- Job: carry the camera unit's markings on the outside of the yoke that holds a robot's tilting camera head.
- It lies flat on the yoke's side cheek, which is 4 mm thick and has two M4 threads, one 60 mm above the other.
- Datum: the midpoint between the threads. The cheek's vertical edge is 24 mm to one side. The tilt pivot is 51 mm to the other side and 58 mm up, with a screw head 16 mm across.
- Inside the cheek, the moving camera head passes at 5 mm.
- Load: none beyond handling and knocks.
- Outdoors, in rain; the markings must stay legible.
- 30 a year.

Nothing loads this plate, so the room on the cheek and the need for a readable surface decide it. I make it 44 x 80 mm, which stays 2 mm inside the cheek's edge and well clear of the pivot's screw head.

It is laser-cut from 2 mm 5052 sheet, stiff enough to lie flat between two screws. Clear anodising resists the weather and gives a light ground for the markings.

The two 4.5 mm holes stand 60 mm apart, 10 mm from the ends. An M4 x 8 screw passes 2 mm of plate and 4 mm of cheek, and so ends 2 mm inside, short of the camera head. Laser cutting leaves sharp edges, so all of them are deburred before anodising; with that, corners of 5 mm radius leave nothing sharp for hands or cables.

CAD program (CadQuery, mm):

```python
"""Yoke plate."""

import cadquery as cq


def grid(firsts, seconds):
    return [(a, b) for a in firsts for b in seconds]


def both(half, middle=0):
    return middle - half, middle + half


CLEAR = {3: 3.4, 4: 4.5, 5: 5.5, 6: 6.6, 8: 9, 10: 11, 12: 13.5}
COVER_SHEET = 2
YOKE_PLATE = (44, 80)
YOKE_PLATE_SCREWS = grid((0,), both(30))


size = YOKE_PLATE
screws = YOKE_PLATE_SCREWS

plate = (
    cq.Workplane("XY")
    .box(*size, COVER_SHEET, centered=(True, True, False))
    .edges("|Z")
    .fillet(5)
    .faces(">Z")
    .workplane(origin=(0, 0, COVER_SHEET))
    .pushPoints(screws)
    .hole(CLEAR[4])
)

result = plate
```
